A robot's body has two thin plastic skins that end one above the other at the waist, 6 mm apart. We need a piece that closes that gap from inside and keeps both skins central. Datum: the centre of the steel waist plate's top face.

The lower skin ends 7 above the datum and the upper one starts at 13. Both are ovals, about 200 across and 170 fore and aft inside at these edges. Their size varies by a millimetre or so, and the back half of the lower skin slides out rearward for service. A steel flange, 104 square, stands on the middle of the plate and carries the mast. The plate has M5 threads at ±72 across. The gap is in plain sight at table height, and guests may push on the skins. 150 a year.

Neither skin can carry the other, so the ring is fixed to the steel plate and the skins merely lie round it. It is 20 mm thick: 7 mm behind the lower skin, 6 mm of gap and 7 mm behind the upper one.

The outline is an oval of 196 x 167 mm, about 2 mm inside the skins all round. That takes up their tolerance and still holds them close to centre. Its sides are plain and upright, with no groove, so the lower skin's back half slides straight off.

A rounded square opening of 108 mm clears the mast's flange by 2 mm on each side. Two 5.5 holes take M5 screws down into the plate.

I rout it from ABS plate and paint it, since its edge shows in the gap and should match the skins. It is a flat outline with straight walls, so it needs no tool at this volume.

The model, in OpenSCAD:

```openscad
// Waist ring.

$fn = 96;

CLEAR_5 = 5.5;  // clearance hole
WAIST_RING = [98, 83.5, 2.6];  // half width, half depth, exponent
WAIST_RING_T = 20;
WAIST_SCREW_X = 72;
MAST_FLANGE = 104;
MAST_CORNER = 14;

RIM_POINTS = 32;
RIM_STEPS = 12;  // facets between two rim points
eps = 0.1;

// A point of a superellipse.
function rim_point(angle, half, high, n) =
    let (c = cos(angle), s = sin(angle),
         r = pow(pow(abs(c), n) + pow(abs(s), n), -1 / n))
    [half * r * c, high * r * s];

// Slopes of the cubic spline through p, with its end slopes held.
function spline_slopes(p, d, rounds = 40) =
    rounds == 0 ? d :
    let (last = len(p) - 1)
    spline_slopes(p, [
        for (i = [0 : last])
            i == 0 || i == last ? d[i]
            : (3 * (p[i + 1] - p[i - 1]) - d[i - 1] - d[i + 1]) / 4
    ], rounds - 1);

function spline_point(p0, p1, d0, d1, t) =
    p0 * (1 + 2 * t) * pow(1 - t, 2)
    + d0 * t * pow(1 - t, 2)
    + p1 * t * t * (3 - 2 * t)
    + d1 * t * t * (t - 1);

// A smooth closed curve through the points.
function closed_curve(points) =
    let (n = len(points),
         p = [each points, points[0]],
         way = [for (i = [0 : n]) (points[(i + 1) % n] - points[(i + n - 1) % n]) / 2],
         d = spline_slopes(p, way))
    [for (i = [0 : n - 1], k = [0 : RIM_STEPS - 1])
        spline_point(p[i], p[i + 1], d[i], d[i + 1], k / RIM_STEPS)];

module outline(half, high, n) {
    polygon(closed_curve([
        for (k = [0 : RIM_POINTS - 1]) rim_point(k * 360 / RIM_POINTS, half, high, n)
    ]));
}

module rounded_square(size, r) {
    offset(r = r) square(size - 2 * r, center = true);
}

module ring() {
    difference() {
        linear_extrude(height = WAIST_RING_T)
            outline(WAIST_RING[0], WAIST_RING[1], WAIST_RING[2]);

        translate([0, 0, -eps])
            linear_extrude(height = WAIST_RING_T + 2 * eps)
                rounded_square(MAST_FLANGE + 4, MAST_CORNER);

        for (x = [-1, 1])
            translate([x * WAIST_SCREW_X, 0, -eps])
                cylinder(d = CLEAR_5, h = WAIST_RING_T + 2 * eps);
    }
}

ring();
```
